- Fixed window ahead of and above the left door of a small closed cabin.
- Datum, seen from the side: the door's front edge at the waist crease. First figure rearward, second upward, in mm.
- Windscreen edge: (-113, 0), (-163, 90), (310, 787).
- Door edge: up from (0, 0) to (0, 155) with a 150 radius, then (110, 344), then (339, 713) with a 90 radius, then level to the rear.
- The nose panel's top edge lies at height 0. Its rear edge is at -5, with a 45 radius at the corner.
- The tail panel begins at 882. It is screwed on and must come off for the boxes behind it. The roof line is at 787.
- The cabin side leans inward 8.7 degrees above the crease and 3 degrees below it. The crease has a 20 mm outer radius.
- The frame tubes behind lie 2 mm inside the outer surface, as drawn: a post from -70 to -40, up to height 237; above it a pillar along the windscreen edge, from 12 ahead of that edge to 24 behind it; a rail along the roof, from height 765 up; and a rear pillar from 885 back. On the pillar's front face a foam strip 9 mm thick seals the door's rear edge, up to height 707.
- Windscreen and nose panel sit on the frame in elastic polyurethane about 1.5 mm thick, which the drawing leaves out.
- Sun, rain, and wind at 70 km/h.
- 100 a year for this side.

The frame leaves 2 mm under the outer surface, so the window is 2 mm acrylic, drawn straight on the tubes. It must not be bonded like that. Over its length of 1.25 m, acrylic grows more than aluminium by 1250 x 0.000047 x 40 = about 2.4 mm when both warm by 40 degrees in the sun, and a thin, stiff bond would tear or crack the sheet. So it sits in elastic polyurethane 1.5 mm thick, as windscreen and nose do, which gives way by the 1.2 mm at each end. That sets it 1.5 mm further out than drawn, as it does them. The wind is no problem: 70 km/h gives about 230 Pa, on a band beside the windscreen that is at most about 160 mm wide, at its foot.

One piece runs from the waist up along the windscreen and back over the door to the tail, where it is 70 mm high. A joint at the upper corner would only be one more place to seal. It keeps 2 mm to the windscreen, widening to 3.8 mm at the foot, 3 mm to door and tail, and 1.5 mm to the nose. Ahead of the post no tube lies behind the gaps to windscreen and nose, nor does one behind the post, where the gap runs round the nose's corner. Rain would come in there, so once the windscreen is on, both gaps are filled along their whole length with the same polyurethane, over tape stuck behind them. The foam strip on the rear pillar ends at 707, so the gap to the tail is open too, for about 50 mm between door and rail. The tail panel must still come off, so nothing is bonded there. Instead the strip's designer is asked to run it on up to the rail at 765, which makes it 59 mm longer along the pillar, and to set it 1.5 mm further out, flush with the window, whose edge squeezes it from 9 to 6 mm. Until that is done, rain can come in there. The model below leaves out the polyurethane, under the window and in the gaps, as the drawing does for windscreen and nose.

The nose panel's round corner would leave a hole beside the door. A small tongue of the window fills it, tapering to a tip 32 mm below the crease. For that tongue the sheet is bent 11.7 degrees along the waist. The bend is straight, so the flat blank is cut by laser and bent hot over a simple form.

The model, in CadQuery:

```python
"""Left side glass. x runs to the rear, -y to the left and z up, with y = 0 in the middle of the cabin; the brief's datum lies at x = -657, z = 810."""

import math
import cadquery as cq

tan = lambda degrees: math.tan(math.radians(degrees))
HALF, WAIST, ROOF, BELLY = 400, 810, 1597, 240      # half width at the waist; heights of waist, roof and belly
LEAN_UP, LEAN_DOWN = 8.7, 3                         # the sides lean in above and below the waist
SKIN = 2
SEAM = 3
CREASE_R = 20
SILL_TOP = 320
NOSE_END, NOSE_FOOT, NOSE_CORNER_R = -662, 252, 45
SCREEN_SEAM = ((-770, WAIST), (-820, 900), (-347, ROOF))
TAIL_START = 225
DOOR = ((-657, SILL_TOP + SEAM, 8), (170, SILL_TOP + SEAM, 150), (202, 587), (TAIL_START - SEAM, WAIST), (TAIL_START - SEAM, 1523, 8),
        (-318, 1523, 90), (-547, 1154), (-657, 965, 150))


def outline(*corners):
    """A polygon; a third number rounds its corner."""
    wire = cq.Wire.makePolygon([cq.Vector(*c[:2]) for c in corners], close=True)
    for c in corners:
        if len(c) > 2:
            corner = min(wire.Vertices(), key=lambda v: (v.Center() - cq.Vector(*c[:2])).Length)
            wire = wire.fillet2D(c[2], [corner])
    return wire


def moved_in(points, by):
    """A polyline moved to its left, with mitred corners."""
    ways = [(cq.Vector(*b) - cq.Vector(*a)).normalized() for a, b in zip(points, points[1:])]
    lefts = [cq.Vector(-w.y, w.x) for w in ways]
    shifts = [(a + b) * (1 / (1 + a.dot(b))) for a, b in zip(lefts[:1] + lefts, lefts + lefts[-1:])]
    return [(p[0] + by * s.x, p[1] + by * s.y) for p, s in zip(points, shifts)]


def side(z):
    """Half the width at height z."""
    lean = LEAN_UP if z >= WAIST else -LEAN_DOWN
    return HALF - (z - WAIST) * tan(lean)


def nose_outline():
    return outline((-1300, NOSE_FOOT), (NOSE_END, NOSE_FOOT), (NOSE_END, WAIST, NOSE_CORNER_R), (-1300, WAIST))


def side_sheet():
    """A sheet on the left side, with the crease at the waist."""
    skin = [(-side(z), z) for z in (BELLY, WAIST, ROOF + 20)]
    inside = moved_in(skin, -SKIN)
    section = outline(inside[0], (*inside[1], CREASE_R - SKIN), inside[2], skin[2], (*skin[1], CREASE_R), skin[0])
    return cq.Workplane("YZ").placeSketch(cq.Sketch().face(section)).extrude(1000, both=True)


def make_side_glass():
    """The fixed glazing ahead of and above the door. The polyurethane under it, and in its gaps to windscreen and nose, isn't drawn."""
    foot, *edge = moved_in(SCREEN_SEAM, -2)
    pane = outline((foot[0] + 2, WAIST + 1), (foot[0] + 2, WAIST - 32), (TAIL_START - SEAM, WAIST - 32),
                   (TAIL_START - SEAM, ROOF - 1), (edge[1][0], ROOF - 1), edge[0])
    shape = (
        cq.Sketch()
        .face(pane)
        .face(outline(*DOOR).offset2D(SEAM)[0], mode="s")
        .face(nose_outline().offset2D(1.5)[0], mode="s")
    )
    return side_sheet().intersect(cq.Workplane("XZ").placeSketch(shape).extrude(2 * HALF))


result = make_side_glass()
```
